A trigger that props a fruit cradle has to stay shut until it is knocked, and then stay open by itself. The spring that does this works between the trigger's arm and a fixed wall. From the trigger's pivot: the arm has a 1.2 mm hole 25.0 inboard and 0.9 down, and the wall a 1.6 mm hole 32.7 inboard and 5.8 down. The arm swings down by 15.4° in all, and the spring should change sides near 8°.

At either end it should hold the trigger with at least 4 N mm. Arm and wall face each other with 3.1 mm between them, and the spring must stay in that gap. Damp and fruit juice reach it. 4,000 a year.

The two holes are 9.1 mm apart with the trigger shut and 8.2 when arm and wall hole line up with the pivot, at 8°. A spring that pushes them apart therefore holds the trigger at both ends. A compression spring that short would buckle out of the gap, so I use a small torsion spring with two legs.

The wire is 0.35 mm, wound 4.4 mm across its middle line with some 4.3 turns. The coil is about 2 mm long and lies in the 3.1 mm gap. It stands 2.8 mm off the line between the hooks.

Made 30° more open than it sits, it gives about 1.1 N mm, so 0.4 N between the holes. At a lever of 12.7 mm that is 5 N mm on the trigger. Over centre the wire sees some 450 MPa, which is easy for hard 301 stainless. Each leg ends in a 3.5 mm hook, bent on the same wire former.

CAD program (CadQuery, mm):

```python
"""Toggle spring. Hooked in a trigger's arm and in the cross wall; it keeps the trigger shut, and once tripped keeps it open until the cradle is on its way.

Drawn as it sits with the trigger shut; it is made 30 degrees more open. The origin lies on the coil's axis, at the arm's end of the coil, not at the trigger's pivot; z points to the wall."""

from math import acos, atan2, cos, degrees, dist, hypot, radians, sin, tan
import cadquery as cq

SPRING_WIRE, SPRING_PITCH, SPRING_HOOK, SPRING_BEND = 0.35, 0.4, 3.5, 0.8
SPRING_HOLE = 1.6
TRIGGER_AT = (20.5, 27.5)
TOGGLE_AT, TOGGLE_HOLE, TOGGLE_REACH, TOGGLE_CENTRE = (-4.5, 26.6), 1.2, 33.2, 8  # a spring spreads between arm and cross wall: past that angle it holds the trigger open
TOGGLE_R = 2.2
TOGGLE_RISE = 2.8
TOGGLE_COILS = 5


def slope(angle):
    return tan(radians(angle))


def bearing(a, b):
    """Direction from a to b, in degrees."""
    return degrees(atan2(b[1] - a[1], b[0] - a[0]))


def swung(point, about, angle):
    c, s, u, v = cos(radians(angle)), sin(radians(angle)), point[0] - about[0], point[1] - about[1]
    return about[0] + u * c - v * s, about[1] + u * s + v * c


def polar(about, radius, angle):
    return swung((about[0] + radius, about[1]), about, angle)


TOGGLE_ANCHOR = polar(TRIGGER_AT, TOGGLE_REACH, bearing(TRIGGER_AT, TOGGLE_AT) + TOGGLE_CENTRE)
TOGGLE_HOOKS = [polar(at, (hole - SPRING_WIRE) / 2, bearing(other, at)) for at, hole, other in ((TOGGLE_AT, TOGGLE_HOLE, TOGGLE_ANCHOR), (TOGGLE_ANCHOR, SPRING_HOLE, TOGGLE_AT))]
TOGGLE_HALF = dist(*TOGGLE_HOOKS) / 2
TOGGLE_SPLAY = degrees(acos(TOGGLE_R / hypot(TOGGLE_HALF, TOGGLE_RISE)))
TOGGLE_LEG = TOGGLE_R * slope(TOGGLE_SPLAY)
TOGGLE_TURNS = TOGGLE_COILS - (TOGGLE_SPLAY + degrees(atan2(TOGGLE_HALF, TOGGLE_RISE))) / 180


def bent(start, corner, end):
    """Edges from start to end, with a round bend at the square corner."""
    u, v = (corner - start).normalized(), (end - corner).normalized()
    a, b = corner - u * SPRING_BEND, corner + v * SPRING_BEND
    return [cq.Edge.makeLine(start, a), cq.Edge.makeTangentArc(a, u, b), cq.Edge.makeLine(b, end)]


def spring_wire(radius, turns, leg):
    coil = cq.Wire.makeHelix(SPRING_PITCH, SPRING_PITCH * turns, radius).Edges()[0]
    hook = cq.Vector(0, 0, SPRING_HOOK)
    first, last = coil.startPoint(), coil.endPoint()
    low = first - cq.Vector(0, leg, 0)
    high = last + cq.Vector(*swung((0, leg), (0, 0), 360 * turns))
    edges = bent(low - hook, low, first) + [coil] + bent(last, high, high + hook)
    return cq.Wire.combine(edges, 1e-6)[0]


def toggle_wire():
    return spring_wire(TOGGLE_R, TOGGLE_TURNS, TOGGLE_LEG)


wire = toggle_wire()

result = (
    cq.Workplane("XY", origin=wire.startPoint().toTuple())
    .circle(SPRING_WIRE / 2)
    .sweep(wire, transition="transformed")
)
```
